A rubber track's upper run must not wander outward off its drums. Its edge runs 11 mm outside the face of a frame plate, between 52 and 70 mm above the axles, with lugs every 25 mm. The guide mounts on that plate, where two M4 threads lie 16 mm apart, 38.5 mm above the axles. A plastic cover leaves it a pocket 28 mm wide that ends 47.5 mm above the axles, and a way out of it 17.5 mm wide and 14 mm deep from the plate. Expect mud, grit and steady rubbing; 6,000 are needed a year.

Rubbing in wet grit would soon take off a coating, so the tab is bare stainless steel, 1.5 mm thick, laser-cut and bent. No press tool is needed for 6,000.

The strip is cranked. Its foot, 27 mm wide, lies on the plate under two screws. It then turns outward just inside the pocket's end and upward again, with its inner face 12 mm from the plate. That leaves 1 mm to the track's edge, so it touches only when the track wanders. A 16 mm neck passes the cover's opening.

Above the cover it widens. From 51 to 76 mm it spans the whole height of the track, lugs included. Both side edges flare outward by 25 degrees, because a lug that arrives a little too far out must meet a slope and not a cut edge, whichever way the track runs.

The two upper corners of these flared edges stand free above the cover, where square ones could cut a hand that clears mud from the track. Both are therefore rounded to a radius of 3 mm, which begins at 73 mm and so stays above the lugs, and all edges are deburred before the strip is bent.

The model, in build123d:

```python
"""Guide tab. A cranked strip on the outer plate; its edges flare away from the track."""

from build123d import *

SIDES = (-1, 1)
CLEAR = {3: 3.4, 4: 4.5, 5: 5.5, 6: 6.6, 8: 9}  # clearance holes
TAB_T = 1.5
TAB_NECK = 16
TAB_TOP = 76
TAB_WING, TAB_FLARE, TAB_WING_FROM, TAB_CORNER = 6, 25, 51, 3
TAB_FACE, TAB_RUN = 12, 47
TAB_FOOT, TAB_SCREW_R, TAB_SCREW_PITCH = (27, 33, 43.5), 38.5, 16


def disc(d, z=0, at=((0, 0),)):
    """Circles at height z."""
    with BuildSketch(Plane.XY.offset(z)) as sketch:
        with Locations(*at):
            Circle(d / 2)
    return sketch.sketch


def pad(width, height, radius, z=0, at=((0, 0),)):
    """Rounded rectangles at height z."""
    with BuildSketch(Plane.XY.offset(z)) as sketch:
        with Locations(*at):
            RectangleRounded(width, height, radius)
    return sketch.sketch


def both_sides(*points):
    return [(side * x, y) for x, y in points for side in SIDES]


t, foot_w, low, high = TAB_T, *TAB_FOOT
with BuildPart() as tab:
    with BuildSketch(Plane.YZ) as crank:
        Polygon((low, 0), (TAB_RUN, 0), (TAB_RUN, TAB_FACE), (TAB_TOP, TAB_FACE), (TAB_TOP, TAB_FACE + t), (TAB_RUN - t, TAB_FACE + t), (TAB_RUN - t, t), (low, t), align=None)
        for y, z, radius in ((TAB_RUN, 0, 2 * t), (TAB_RUN - t, t, t), (TAB_RUN, TAB_FACE, t), (TAB_RUN - t, TAB_FACE + t, 2 * t)):
            fillet(crank.vertices().sort_by_distance((y, z, 0))[0], radius)
    extrude(amount=TAB_NECK / 2, both=True)
    extrude(pad(foot_w, high - low, 2, 0, [(0, (low + high) / 2)]), t)
    extrude(disc(CLEAR[4], 0, both_sides((TAB_SCREW_PITCH / 2, TAB_SCREW_R))), t, mode=Mode.SUBTRACT)
    with BuildSketch(Plane.XZ.offset(-TAB_TOP)):
        with BuildLine() as middle:
            bend = JernArc((TAB_NECK / 2, TAB_FACE + t / 2), (1, 0), 1.5 * t, TAB_FLARE)
            PolarLine(bend @ 1, TAB_WING, TAB_FLARE)
        trace(line_width=t)
        mirror(about=Plane.YZ)
    extrude(amount=TAB_TOP - TAB_WING_FROM)
    top = tab.edges().group_by(Axis.Y)[-1].sort_by(Axis.X)
    fillet([top[0], top[-1]], TAB_CORNER)  # hands clear mud here; all edges are deburred as well

result = tab.part
```
